Where six cage strips leave their hub, a bump bends them sharply over the hub's rim. This part backs them up from outside.

- Datum: the cage's axis, and the outer face of the strips' tips.
- The strips are 1.5 mm polypropylene, every 60 degrees. Their outer faces are flat to a radius of 27 mm, then curve inward on a 162.5 mm radius.
- Inside the hub's 52 mm flange it shares the strips' pockets, 12.4 mm wide. There is 1.5 mm of height left under a flat cover.
- A boss of 14.6 mm stands in the middle, and M2 screws pass through at radius 10.5 mm above each strip.
- When the cage is squeezed, the strips bulge outward beyond the hub; it must give with them, not crack.
- 5 to 35 °C, dust, scraping along walls. 80 are needed a year.

The pockets leave exactly 1.5 mm, and the part must flex with the strips, so I use the same sheet: 1.5 mm polypropylene, laser-cut as a six-armed star.

The arms are 12 mm wide, for 0.2 mm of play at each side of a pocket, with 2 mm radii where they meet. A 15 mm hole drops over the boss and centres the star. Six 2.4 mm holes let the strips' own screws hold it.

From a radius of 27 mm each arm is set hot to the strip's curve through 9 degrees, about 26 mm. There the two sheets lie together and share the bend at the rim. The arm then runs straight for 30 mm to a round end. The strip curves away beneath it, by nearly 3 mm at the end, so the arm takes up load gradually as the strip bulges outward.

CAD program (CadQuery, mm):

```python
"""Pole cap."""

import math
import cadquery as cq

SHEET = 1.5
LEAVES = 6
SHOULDER_R = 161
HUB_FLAT = 27  # the tips lie flat inside this radius
TONGUE_W = 12
TIP_SCREW_R = 10.5
CAP_ARM_ANGLE, CAP_ARM_L, CAP_ROOT_R = 9, 30, 2  # a star: each arm follows its leaf, then runs straight
M2_CLEAR = 2.4
BOSS_D = 14.6
POCKET_PLAY = 0.2


def star(width, reach, root):
    """An arm for each leaf, with rounded roots."""
    bar = cq.Workplane("XY").box(2 * reach, width, SHEET, centered=(True, True, False))
    arms = bar
    for i in range(1, LEAVES // 2):
        arms = arms.union(bar.rotate((0, 0, 0), (0, 0, 1), i * 360 / LEAVES))
    return (
        arms.edges("|Z")
        .filter(lambda e: math.hypot(e.Center().x, e.Center().y) < reach)
        .fillet(root)
    )


def cap_centre():
    """The flat middle of a pole cap, as far as the bends of its arms."""
    return (
        star(TONGUE_W, HUB_FLAT, CAP_ROOT_R)
        .faces(">Z")
        .workplane(origin=(0, 0, 0))
        .hole(BOSS_D + 2 * POCKET_PLAY)
        .polarArray(TIP_SCREW_R, 0, 360, LEAVES)
        .hole(M2_CLEAR)
    )


bend_r = SHOULDER_R + SHEET
bend = (
    cq.Workplane("YZ", origin=(HUB_FLAT, 0, 0))
    .center(0, SHEET / 2)
    .rect(TONGUE_W, SHEET)
    .revolve(CAP_ARM_ANGLE, (0, -bend_r - SHEET / 2, 0), (1, -bend_r - SHEET / 2, 0))
)

slope = math.radians(CAP_ARM_ANGLE)
outward = cq.Vector(math.sin(slope), 0, math.cos(slope))
straight = (
    cq.Workplane(
        cq.Plane(
            origin=cq.Vector(HUB_FLAT, 0, -bend_r) + outward * bend_r,
            xDir=(math.cos(slope), 0, -math.sin(slope)),
            normal=outward,
        )
    )
    .moveTo(0, -TONGUE_W / 2)
    .lineTo(CAP_ARM_L - TONGUE_W / 2, -TONGUE_W / 2)
    .threePointArc((CAP_ARM_L, 0), (CAP_ARM_L - TONGUE_W / 2, TONGUE_W / 2))
    .lineTo(0, TONGUE_W / 2)
    .close()
    .extrude(SHEET)
)
arm = bend.union(straight)

cap = cap_centre()
for i in range(LEAVES):
    cap = cap.union(arm.rotate((0, 0, 0), (0, 0, 1), i * 360 / LEAVES))

result = cap
```
